Grease from a strain wave gear must not reach the motor behind it. Design the wall between them. Zero is the motor can's mounting face; plus is toward the motor.

- The can has a recess 118 mm across, from 0 to +2. The gear's clamped rim covers the recess's outer edge from radius 56.5.
- Motor windings begin at +3.
- The gear's flexing diaphragm stands at -0.5, between radius 40 and 56.5. Inside radius 40 there is free depth.
- The shaft is 25 mm across and turns at 2100 rpm. Its bought lip seal, 32 mm outside and 4 mm wide, sits from -5 to -1 with the lip toward the gear.

There is no pressure, only splashed grease. Yearly need: 60.

Between diaphragm and windings there are 3.5 mm, so the wall is a disc of just 1.8 mm that lies on the recess's floor and keeps 0.7 mm from the one and 1 mm from the other. A seal 4 mm wide does not fit into that. It moves into a boss on the gear side, 36 mm across and 5.2 mm high, well inside the free radius of 40 mm.

The boss has a 32 mm bore, 4 mm deep. Behind it a lip 3 mm thick with a 28 mm hole stops the seal and clears the shaft by 1.5 mm.

The rim is 117.94 mm across, which leaves 0.03 mm all round for adhesive. The bond makes the joint tight, and the gear's rim traps the disc as well. With no pressure on it aluminium is strong enough, and every face is round, so I turn it from bar and part it off.

The recess is 2 mm deep. A disc just as thick has nothing to spare: if it comes out 0.1 mm too thick, it holds the gear's rim off the can. Even 1.9 mm is too much where the recess is turned 0.1 mm shallow and 0.03 mm of adhesive lies under the disc. So the disc is 1.8 mm, +0/-0.1, and then still stays 0.07 mm below the can's face. I face its motor side to size after parting off, and it is pressed down on the recess's floor while the adhesive is wet.

CAD program (build123d, mm):

```python
"""Large grease wall. Bonded into the can's mouth, it keeps the gear's grease from motor, brake and encoders.
Here z = 0 is the joint's coupling face; the can's mounting face, the brief's zero, is at z = 58. Plus is toward the motor in both."""

import math
from types import SimpleNamespace
from build123d import *

GLUE = 0.03
LARGE_RING = SimpleNamespace(name="Large", r=75, band=13, skin=2, rim=5, m=5, grip=10, count=12, bolt_r=66.5, key=10, neck=61, port=58, twist=8, pilot=8, lock=(6, 16), lock_z=4.8, lock_angle=90)
CAP_SLANT = 13
BEARING_LIP = 14
GREASE_WALL, GREASE_WALL_LAP, SEAL_BOSS, SHAFT_SEAL = 2, 1.5, (18, 5), (16, 4)  # shaft seal 25 x 32 x 4
GREASE_WALL_PLAY = 0.2  # the disc is thinner than its recess is deep, 1.8 +0/-0.1, so that it can't hold the gear's rim off the can
SEAL_W = 4
CAN_END = 9.5
STAR_T = 2.5
LINING_T = 0.8
THRUST_T = 1
SHIM_T = 0.5
SPRING_SET = 0.6
ENCODER_W = 2.5
READ_H = 3
READ_GAP = 0.5
PIN_Z = 5
BOARD_T = 1.6
BOARD_LIFT = 15
PLATE_LIFT = 12
HEAVY_PLUG = SimpleNamespace(name="Heavy", size=(10, 21, 8.3), pitch=6.4, pin=2.6, slot=9, amps=30, grams=7)


def joint_size(ring, **sizes):
    """One joint size with its heights along the axis, from the coupling face (z = 0) toward the cap."""
    s = SimpleNamespace(name=ring.name, ring=ring, r=ring.r, m=ring.m, **sizes)
    s.pitch_r = s.gear * 1.27
    s.hub = ring.band + SEAL_W - 1  # the output flange meets the circular spline
    s.race = s.hub + s.spline_w  # the output bearing begins
    s.brim = s.race + s.race_w  # the flexspline's brim begins
    s.can = s.brim + s.brim_t
    s.shoulder = s.can + s.can_t
    s.ledge = s.shoulder + s.ledge_t
    s.stack = s.can + GREASE_WALL + 1 + s.winding
    s.stack_top = s.stack + s.stack_w
    s.rear = s.stack_top + s.winding + 1.5
    s.can_top = s.rear + CAN_END
    s.star = s.can_top + PIN_Z - STAR_T / 2
    s.thrust = s.star - GLUE - LINING_T - THRUST_T
    s.spring = s.thrust - s.disc[1] - (1 - SPRING_SET) * s.disc[2]
    s.shim = s.spring - SHIM_T
    s.board = s.can_top + BOARD_LIFT
    s.encoder = s.board - READ_H - READ_GAP - ENCODER_W
    s.reading = s.board + BOARD_T + READ_H + READ_GAP
    s.plate = s.board + BOARD_T + PLATE_LIFT
    s.top = s.centre + s.crown
    s.parting = s.centre + s.r + 2 - s.r * math.tan(math.radians(CAP_SLANT))  # on the axis
    s.can_r = s.motor_r + 3.5
    s.rotor_seat = s.stack_top + 2 - s.web
    return s


LARGE = joint_size(LARGE_RING, centre=90, branch=86, branch_r=74, blend=8, flange_t=16, crown=84, ribs=(75, 105, 135, 165, 195, 225, 255, 285),
                   gear=32, gear_r=71, split_r=56.5, gear_bolt_r=66, out_bolt_r=50, bolts=12, out_bolts=16, gear_screw=40, out_screw=35, out_grip=8,
                   spline_w=14, race_w=25, brim_t=3, can_t=5, ledge_t=13, gear_grams=2940,
                   motor_r=57.5, gap_r=43.5, rotor_r=36, stack_w=25, winding=6.5, slots=24, web=14, torque=4.3, amps=22, rpm=2100, motor_grams=(920, 367),
                   lead_d=2.4, plug=HEAVY_PLUG, disc=(35.5, 0.7, 1, 338), lining=(15, 20), star_r=25, arms=4, post_r=55, posts=(45, 135, 225, 315), board_r=66, plug_r=52, lead_angle=90,
                   gear_torque=281, rated=281, peak=330, speed=120)


def chamfered(profile):
    """The corners of a turned profile of (r, z) or (r, z, chamfer)."""
    points = []
    for before, corner, after in zip(profile[-1:] + profile, profile, profile[1:] + profile[:1]):
        at = Vector(*corner[:2])
        points += [at + (Vector(*other[:2]) - at).normalized() * corner[2] for other in (before, after)] if len(corner) > 2 else [at]
    return [(p.X, p.Y) for p in points]


def half_section(profile):
    """A turned profile, ready to revolve about Z."""
    with BuildSketch(Plane.XZ) as sketch:
        Polygon(*chamfered(profile), align=None)
    return sketch.sketch


def grease_wall_profile(s):
    rim, boss, low, high = s.motor_r + GREASE_WALL_LAP - GLUE, SEAL_BOSS[0], s.can - SEAL_BOSS[1], s.can + GREASE_WALL
    seat, floor, face = SHAFT_SEAL[0], low + SHAFT_SEAL[1], s.can + GREASE_WALL_PLAY
    return [(seat, low, 0.4), (boss, low, 0.4), (boss, face), (rim, face, 0.2), (rim, high, 0.3), (BEARING_LIP, high, 0.3), (BEARING_LIP, floor), (seat, floor)]


s = LARGE

with BuildPart() as wall:
    revolve(half_section(grease_wall_profile(s)), Axis.Z)

result = wall.part
```
